A toothed belt must not wander off the front of a motor's pulley, and this ring stops it; the belt may lean on it with about 75 N while turning at 4500 rpm in coolant mist. The pulley is 85.2 mm across its teeth and ends in a pilot 59.96 across and 3 long, with two M3 threads 6.2 deep on a 69 circle beside it; the belt's back stands about 2.2 above the teeth. The wall opening that the pulley passes is 110 mm high, and 1,000 rings are needed a year.

A separate ring lets the pulley's teeth be cut straight through before it goes on. It is turned from C45 tube and zinc plated against the coolant.

At 91 mm across it stands 2.9 mm above the teeth, higher than the belt's back, and passes the 110 mm opening. The side toward the belt slopes away from the tooth tips, 1.2 mm over that height, so a wandering belt meets a slope and not a sharp rim. The outer 1.8 mm of the width stays cylindrical.

The 60 mm bore centres the ring on the pilot, so the screws only hold it on. Two M3 are plenty for 75 N. Their heads are countersunk, which keeps the front flat, and 8 mm screws reach 5 mm into the pulley. The ring is 3 mm thick, as long as the pilot, and deep enough for the countersinks with metal left beneath.

CAD program (OpenSCAD, mm):

```openscad
// Guide flange.

$fn = 192;

LEAD = 0.6;  // lead-in of bores and spigots
CLEARANCE = 3.4;  // M3
SINK_D = 6.72;
TEETH_D = 85.2;
GUIDE_D = 91;
GUIDE_THICK = 3;
GUIDE_RIM = 1.8;
GUIDE_SCREWS = 69;
GUIDE_PILOT = 60;
eps = 0.01;

// Screw hole with its countersink in the top face.
module countersink(thickness) {
    translate([0, 0, -eps])
        cylinder(d = CLEARANCE, h = thickness + 2 * eps);
    translate([0, 0, thickness - SINK_D / 2])
        cylinder(r1 = 0, r2 = SINK_D / 2 + eps, h = SINK_D / 2 + eps);
}

GUIDE_OUTSIDE = [
    [TEETH_D / 2, 0],
    [GUIDE_D / 2, GUIDE_THICK - GUIDE_RIM],
    [GUIDE_D / 2, GUIDE_THICK]
];
GUIDE_INSIDE = [
    [GUIDE_PILOT / 2, GUIDE_THICK],
    [GUIDE_PILOT / 2, LEAD],
    [GUIDE_PILOT / 2 + LEAD, 0]
];

difference() {
    rotate_extrude()
        polygon(concat(GUIDE_OUTSIDE, GUIDE_INSIDE));

    for (angle = [0, 180])
        rotate([0, 0, angle])
            translate([GUIDE_SCREWS / 2, 0, 0])
                countersink(GUIDE_THICK);
}
```
